Five jigs must travel in a circle through the stations of a ruler printer. This part carries them on a hub that turns 72° in 0.8 s. Datum: the hub's axis and seat.

- Hub: seat 150 mm across; spigot 79.96 mm, 12 mm high; six M8 threads on a 128 mm circle; a 6 mm dowel at radius 64, midway between two of the threads, standing 12 mm proud.
- Jigs: 250 × 180 × 16 mm, centred at radius 300, long side across the radius. Seen from above, one is centred 90° anticlockwise from the hub's dowel, and the others follow at steps of 72°. Each is held by four M6 screws at 232 × 130 mm, which reach 11 mm below it, and located by two 6 mm dowels 232 mm apart, 12 mm below it.
- Each jig draws suction through a port at radius 280, on the jig's centre line, from a shoe that slides on this part's underside.
- A sensor looks for an M8 screw head under the part, at radius 385, 174° anticlockwise from the hub's dowel, seen from above.
- Load: 154 N down at radius 300, backed by a roller near radius 330.
- Inertia: at most 3 kg m².
- Nothing may pass radius 440.
- 360 a year.

Inertia rules out steel. At 800 × 16 mm an aluminium disc weighs 21.7 kg and has ½ × 21.7 × 0.4² = 1.7 kg m²; steel would have about 5.

The outline is laser-cut from 19 mm 6061-T6 plate. Both sides are then faced, leaving 16 mm, because the jigs sit on one side and the roller and suction shoe run on the other. Black anodising gives the shoe a hard surface. The dowel holes are plugged for it: a coat of 0.01 to 0.02 mm would narrow them by as much, and the hub's dowel has no more play than that.

The jigs' outer screws lie at radius 383, so a radius of 400 leaves 14 mm of metal outside their threads. The jigs' corners overhang by about 7.5 mm, still inside the free circle.

The 80 mm centre bore locates on the spigot, and a 6.02 mm hole slips over the hub's dowel. The ten jig dowels are pressed into 5.98 mm holes. Twenty M6 threads go right through, as does the M8 thread for the sensor's screw. Five 5.5 mm ports at radius 280 carry the suction.

The model, in build123d:

```python
"""Disc. The origin is on the hub's axis, in the top face; the hub's seat is at z = -16, and x points to the hub's dowel."""

import math
from build123d import *

FACED = 16  # disc and jigs, faced on both sides from 19 mm plate
PITCH = {4: 0.7, 5: 0.8, 6: 1, 8: 1.25, 10: 1.5, 12: 1.75, 16: 2}  # metric coarse
CLEARANCE = {4: 4.5, 5: 5.5, 6: 6.6, 8: 9, 10: 11, 12: 13.5, 16: 17.5}  # ISO 273, medium
COUNTERBORE = {4: 7.5, 5: 9.5, 6: 11, 8: 14.5, 10: 17.5}
CABINET_W = 1000
MIDDLE = CABINET_W / 2
TABLE_Y, TABLE_D, TABLE_TOP, STATIONS, STATION_R = 510, 800, 805, 5, 300
STEP = 360 / STATIONS
JIG_HOLES = (232, 130)
PORT_R = 280
PORT_D = 5.5
JIG_TOP = TABLE_TOP + FACED
DOWEL_D = 6
DOWEL_FIT = 0.02
DOWEL_PRESS, DOWEL_SLIP = DOWEL_D - DOWEL_FIT, DOWEL_D + DOWEL_FIT
HUB_SPIGOT = 80
HUB_CIRCLE = 128
DOG_R = 385
ON, UNDER = (Align.CENTER, Align.CENTER, Align.MIN), (Align.CENTER, Align.CENTER, Align.MAX)
CUT, HERE, BOTH = Mode.SUBTRACT, Location(), (-1, 1)


def grid(a, b):
    return [(i * a / 2, j * b / 2) for i in BOTH for j in BOTH]


def ring(d, count, start=0):
    return [(d / 2 * math.cos(math.radians(start + k * 360 / count)), d / 2 * math.sin(math.radians(start + k * 360 / count))) for k in range(count)]


TABLE = Pos(MIDDLE, TABLE_Y)
DISC_AT = TABLE * Pos(0, 0, TABLE_TOP)
JIGS_AT = [TABLE * Rot(0, 0, k * STEP) * Pos(0, STATION_R, JIG_TOP) for k in range(STATIONS)]  # the first is 90° from the hub's dowel


class Screws:
    """Like screws, on the outer faces of what they hold (z out of the work). grip: from there to the thread; sunk: depth of the counterbore."""

    def __init__(self, size, length, grip, faces, points=((0, 0),), sunk=0, head="cap"):
        self.size, self.length, self.grip, self.sunk = size, length, grip, sunk
        self.places = [face * Pos(*point) for face in (faces if isinstance(faces, list) else [faces]) for point in points]
        self.name = f"{'Screw' if head == 'cap' else 'Button screw'} M{size}x{length}"
        self.standard = f"{'ISO4762' if head == 'cap' else 'ISO7380'} M{size}x{length}"
        self.head, self.thread = head, math.ceil(length + sunk - grip + 1.5 * PITCH[size])


def below(place, depth=0):
    """The same place, that much lower, looking down."""
    return place * Pos(0, 0, -depth) * Rot(180, 0, 0)


def above(place, height):
    return place * Pos(0, 0, height)


DISC_SCREWS = Screws(8, 30, FACED, DISC_AT, ring(HUB_CIRCLE, 6, 30))
JIG_SCREWS = Screws(6, 20, FACED, JIGS_AT, grid(*JIG_HOLES), sunk=7)
JIG_DOWELS = [(side * JIG_HOLES[0] / 2, 0) for side in BOTH]
DISC_DOWEL = (HUB_CIRCLE / 2, 0)
TABLE_DOG = Screws(8, 12, 0, below(DISC_AT * Rot(0, 0, 174) * Pos(DOG_R, 0), FACED))


def rounds(d, z, points=((0, 0),), mode=Mode.ADD):
    """Upright cylinders between two heights."""
    with Locations(*[(x, y, min(z)) for x, y in points]):
        Cylinder(d / 2, abs(z[1] - z[0]), align=ON, mode=mode)


def bore(d, depth, *places, at=HERE):
    """Holes into the faces at those places; at is where the piece stands."""
    with Locations(*[at.inverse() * place for place in places]):
        Cylinder(d / 2, depth, align=UNDER, mode=CUT)


def tap(size, thread, *places, at=HERE, pitch=None):
    """Tapped holes: the thread at its major diameter, and the drill two pitches deeper."""
    pitch = pitch or PITCH[size]
    bore(size, thread, *places, at=at)
    bore(size - pitch, thread + 2 * pitch, *places, at=at)


def clear_for(at, *sets):
    """Clearance holes and counterbores for those screws."""
    for screws in sets:
        bore(CLEARANCE[screws.size], screws.grip, *screws.places, at=at)
        if screws.sunk:
            bore(COUNTERBORE[screws.size], screws.sunk, *screws.places, at=at)


def tap_for(at, *sets, through=0):
    """Tapped holes for those screws: blind, or through a wall that thick."""
    for screws in sets:
        mouths = [above(place, -screws.grip) for place in screws.places]
        if through:
            bore(screws.size, through, *mouths, at=at)
        else:
            tap(screws.size, screws.thread, *mouths, at=at)


with BuildPart() as disc:
    rounds(TABLE_D, (-FACED, 0))
    bore(HUB_SPIGOT, FACED, HERE)
    clear_for(DISC_AT, DISC_SCREWS)
    tap_for(DISC_AT, JIG_SCREWS, TABLE_DOG, through=FACED)
    bore(DOWEL_SLIP, FACED, Pos(*DISC_DOWEL))
    bore(DOWEL_PRESS, FACED, *[at * Pos(x, y, -FACED) for at in JIGS_AT for x, y in JIG_DOWELS], at=DISC_AT)
    rounds(PORT_D, (-FACED, 0), ring(2 * PORT_R, STATIONS, 90), CUT)  # vacuum ports

result = disc.part
```
